At the rear of a small robot's pedestal, a removable cover closes the service opening and holds three M8 electrical sockets and one M8 air union. Taking the middle of the opening as datum with y upward, the opening is 42 × 84 mm, the flat seat round it is 51.4 × 107 mm, and M3 threads stand on 38 × 98 mm; each connector has a hexagon 10 mm across flats in front, a nut of the same size behind, and 7 mm of thread for cover and nut together, the nut being 2.5 mm thick. Users plug and unplug by hand indoors, the cover comes off to change a fuse, and 150 are made a year.

The cover is flat and only carries plugging forces, so it is laser-cut from 1.5 mm 5052 sheet, tumbled and painted. No tool has to be paid for at 150 a year.

It measures 50 × 106 mm, 0.5 mm or more inside its seat on every side, with R1.5 corners. Four Ø3.4 holes take the M3 screws.

The connectors go through Ø8.2 holes. The air union is uppermost at (0, 9), with the sockets below it at (0, −7), (−10, −23) and (10, −23). The closest pair is 16 mm apart. A 10 mm hexagon is 11.5 mm over its corners, so at least 4.4 mm stays free between neighbours for a spanner or a plug. Sheet and nut take 4 mm of the 7 mm thread. All four nuts lie inside the opening.

The model, in CadQuery:

```python
"""Socket panel."""

import cadquery as cq

CLEAR = {2: 2.4, 2.5: 2.9, 3: 3.4, 4: 4.5, 5: 5.5}
PANEL_W, PANEL_T, PANEL_R, PANEL_EDGE = 50, 1.5, 1.5, (6, 4)
SOCKET_PANEL_H = 106  # it reaches down to the fuse and the boards' plugs
SOCKET_D, SOCKET_AT = 8, {"supply": (0, -7), "stop": (-10, -23), "RS485": (10, -23), "air": (0, 9)}  # M8 panel sockets and bulkhead union

sheet = (
    cq.Workplane("XY")
    .rect(PANEL_W, SOCKET_PANEL_H)
    .extrude(PANEL_T)
    .edges("|Z")
    .fillet(PANEL_R)
)
panel_screws = (
    cq.Workplane("XY")
    .rarray(PANEL_W - 2 * PANEL_EDGE[0], SOCKET_PANEL_H - 2 * PANEL_EDGE[1], 2, 2)
    .circle(CLEAR[3] / 2)
    .extrude(PANEL_T)
)
sockets = (
    cq.Workplane("XY")
    .pushPoints(list(SOCKET_AT.values()))
    .circle((SOCKET_D + 0.2) / 2)
    .extrude(PANEL_T)
)

result = sheet.cut(panel_screws).cut(sockets)
```
